Two of these plates stand at the tip of a drone's arm. Between them a motor tilts fore and aft, with its servo below. Datum: tilt axis at the plate's inner face; x fore and aft, y up, z away from the motor.

- Tilt bearing: 28 mm outside, 7 wide, at the origin, flush with the inner face.
- Servo: axis at y -70, nose 34 mm; M4 screws at x ±26, y -56 and -84; 4 mm dowels at x ±26, y -70.
- Arm housing: one M6 screw from each side along x, at y -116, z 9, between faces 62 mm apart.
- End cap: M4 screws along z at x 0; seats at y -45, z 21.5 and y -109, z 19.1.
- The motor's flat underside, 22 mm above the axis, swings ±28°.
- Load at the bearing: 530 N fore or aft; 1,470 N up or down, against the servo.
- One shape for both sides; 8,000 a year.

What matters most is that two bearing seats line up when two plates are screwed to one servo. So the plate is die-cast in A380, and its inner face, bearing seat and dowel holes are then cut in one set-up. The servo's dowels do the rest.

The casting is a shallow tray: a 3 mm floor with a rim 18 mm high. A boss round the bearing leaves a shoulder behind it, with a 23.5 mm opening.

The swinging motor shapes the top. At 28° its underside comes down to 5.2 mm above the axis at x 37, so the shoulders stop at 3 mm there, and the top rises only in the middle, over the bearing.

The foot is milled to 62 mm and threaded from both sides, right through blocks 13.7 mm thick. The fore-and-aft load puts 530 × 116 / 62 = 1 kN up and down on the M6 screws. Two bosses take the cap's screws. The inboard plate has them too, unused, which saves a second die.

CAD program (FreeCAD, mm):

```python
"""Cheek. Carries one tilt bearing and one end of the servo; its inner face is z = 0. raw gives the casting."""

import math

import FreeCAD as App
import Part
from FreeCAD import Vector

DRAFT = 1
CAST_WALL = 2.2
CAST_DRAFT = 1.5
LEAD = 0.5  # lead-in of reamed holes
CLEAR = {3: 3.4, 3.5: 3.9, 4: 4.5, 4.8: 5.3, 5: 5.5, 6: 6.6}  # clearance holes
PITCH = {3: 0.5, 4: 0.7, 5: 0.8, 6: 1, 8: 1.25, 10: 1.5}  # ISO metric coarse
TILT_Z = 1045
SERVO_Z = 975
TIP_END = 44.5
CHEEK_U, CHEEK_T, CHEEK_W, FOOT_W, FOOT_U, FOOT_Z = 23, 18, 37, 31, 32, 929
CHEEK_FLOOR, CAP_SCREW_Z, CAP_THREAD, FOOT_CORE = 3, (1000, 936), 11, (4.8, 1.5, -16)
SERVO_NOSE = 34
SERVO_SCREWS = [(y, z) for y in (-26, 26) for z in (-14, 14)]
SERVO_DOWELS = [(-26, 0), (26, 0)]
DOWEL_D = 4
FACED = 0.5
TILT_BEARING = (15, 19.2, 28, 7)
TIGHT = 0.005


def tan(angle):
    return math.tan(math.radians(angle))


def both(half):
    """A symmetric row of corners from its right half."""
    return [*half, *((-x, *rest) for x, *rest in half[::-1] if x)]


def outline(corners, z, inset=0, narrowing=0):
    """A wire at z through counterclockwise corners (x, y, radius), drawn in by inset, then by the draft's narrowing."""
    points, turns = [Vector(x, y, z) for x, y, _ in corners], []
    for k, p in enumerate(points):
        a = (p - points[k - 1]).normalize()
        b = (points[(k + 1) % len(points)] - p).normalize()
        half = math.atan2(a.cross(b).z, a.dot(b)) / 2
        side = math.copysign(1, half)
        inward = Vector(0, 0, 1).cross(a + b).normalize()
        p = p + inward * ((inset + narrowing) / math.cos(half))
        radius = corners[k][2]
        if radius:
            radius = max(radius - inset * side, 1.5) - narrowing * side
        run, bulge = radius * abs(math.tan(half)), side * (radius / math.cos(half) - radius)
        turns.append((p - a * run, p + inward * bulge, p + b * run))
    edges = []
    for turn, following in zip(turns, turns[1:] + turns[:1]):
        if (turn[2] - turn[0]).Length > 1e-6:
            edges.append(Part.Arc(*turn).toShape())
        if (following[0] - turn[2]).Length > 1e-6:
            edges.append(Part.LineSegment(turn[2], following[0]).toShape())
    return Part.Wire(edges)


def rect(w, h, r=0, x=0, y=0):
    return [(x - w / 2, y - h / 2, r), (x + w / 2, y - h / 2, r), (x + w / 2, y + h / 2, r), (x - w / 2, y + h / 2, r)]


def pad(corners, z0, z1, draft=DRAFT, inset=0):
    """A solid on an outline from z0 to z1, narrowing by the draft."""
    near = outline(corners, z0, inset)
    if not draft:
        return Part.Face(near).extrude(Vector(0, 0, z1 - z0))
    far = outline(corners, z1, inset, abs(z1 - z0) * tan(draft))
    return Part.makeLoft([near, far], True, True)


def turned(profile):
    """Revolves corners (radius, z) about z."""
    points = [Vector(r, 0, z) for r, z in profile]
    face = Part.Face(Part.makePolygon(points + points[:1]))
    return face.revolve(Vector(0, 0, 0), Vector(0, 0, 1), 360)


def post(d, z0, z1, draft=0):
    """A round boss or bore, d across at z0, narrowing toward z1 by the draft."""
    return turned([(0, z0), (d / 2, z0), (d / 2 - abs(z1 - z0) * tan(draft), z1), (0, z1)])


def tapped(d, z0, z1):
    """A blind thread from z0 to z1, with its drilled hole three pitches deeper."""
    way, r = math.copysign(1, z1 - z0), (d - PITCH[d]) / 2
    floor = z1 + way * 3 * PITCH[d]
    return turned([(0, z0), (d / 2, z0), (d / 2, z1), (r, z1), (r, floor), (0, floor + way * r * tan(31))])


def reamed(d, z0, z1):
    """A fitted hole with a lead-in at z0."""
    way = math.copysign(1, z1 - z0)
    return turned([(0, z0), (d / 2 + LEAD, z0), (d / 2, z0 + way * LEAD), (d / 2, z1), (0, z1)])


def copies(shape, places):
    """Copies of a shape at places (x, y)."""
    return [shape.translated(Vector(x, y, 0)) for x, y in places]


def cap_bosses():
    """Place and height of the cheek's bosses for the tip cap; the lower one ends behind the housing's wall."""
    return [(Vector(0, z - TILT_Z, 0), top) for z, top in zip(CAP_SCREW_Z, (TIP_END - CHEEK_U, TIP_END - CHEEK_U - CAST_WALL - 0.2))]


def foot_holes():
    return [
        App.Placement(Vector(x * FOOT_W, FOOT_Z - TILT_Z, FOOT_U - CHEEK_U), App.Rotation(Vector(0, 0, 1), Vector(x, 0, 0)))
        for x in (1, -1)
    ]


raw = False

servo, foot, (_, _, seat, width) = SERVO_Z - TILT_Z, FOOT_Z - TILT_Z, TILT_BEARING
corners = both([(FOOT_W + 1, foot - 6.5, 3), (FOOT_W + 1, servo - 24, 3), (CHEEK_W, servo - 19, 4), (CHEEK_W, 3, 6), (0, 22, 19)])
cheek = pad(corners, -FACED, CHEEK_T, CAST_DRAFT)

pocket = pad(corners, CHEEK_T, CHEEK_FLOOR, 2.5, 3)
pocket = pocket.cut(post(seat + 8, CHEEK_FLOOR, width + 3, 3))
pocket = pocket.cut(pad(rect(34, 20, 0, 0, 12), CHEEK_FLOOR, width + 3, 3))
for block in copies(pad(rect(22, 17, 3), CHEEK_FLOOR, 14.5, 3), both([(FOOT_W - 3, foot - 3)])):
    pocket = pocket.cut(block)
cheek = cheek.cut(pocket)

for place, top in cap_bosses():
    cheek = cheek.fuse(post(9.5, CHEEK_FLOOR, top, 2).translated(place))
cheek = cheek.removeSplitter()

# core the foot's blocks out
cores = copies(pad(rect(10, 7, 2), -FACED, 3.5, 5), both([(FOOT_W - 7, foot - 0.5)]))
cores += [post(*FOOT_CORE, DRAFT).transformed(hole.toMatrix()) for hole in foot_holes()]
cores.append(post(seat - 1, -FACED, width - 0.5, 2))
cores.append(post(seat - 4, 0, width + 3, 2))
cores += copies(post(SERVO_NOSE + 1, -FACED, CHEEK_FLOOR, 3), [(0, servo)])
cores += copies(post(CLEAR[4] + 0.4, -FACED, CHEEK_FLOOR, 3), [(y, servo + z) for y, z in SERVO_SCREWS])
for core in cores:
    cheek = cheek.cut(core)

if not raw:
    cuts = [Part.makeBox(100, 300, FACED, Vector(-50, -150, -FACED))]
    cuts += copies(post(DOWEL_D + 0.02, 0, CHEEK_FLOOR), [(y, servo + z) for y, z in SERVO_DOWELS])
    cuts.append(reamed(seat - TIGHT, 0, width))  # K7 for a 6902
    cuts += copies(pad(rect(8, 40, 4), 0, CHEEK_T, 0), both([(FOOT_W + 4, foot + 3)]))
    cuts += [tapped(4, top, top - CAP_THREAD).translated(place) for place, top in cap_bosses()]
    cuts += [post(6, 0, -16).transformed(hole.toMatrix()) for hole in foot_holes()]
    for tool in cuts:
        cheek = cheek.cut(tool)

result = cheek.removeSplitter()
Part.show(result)
```
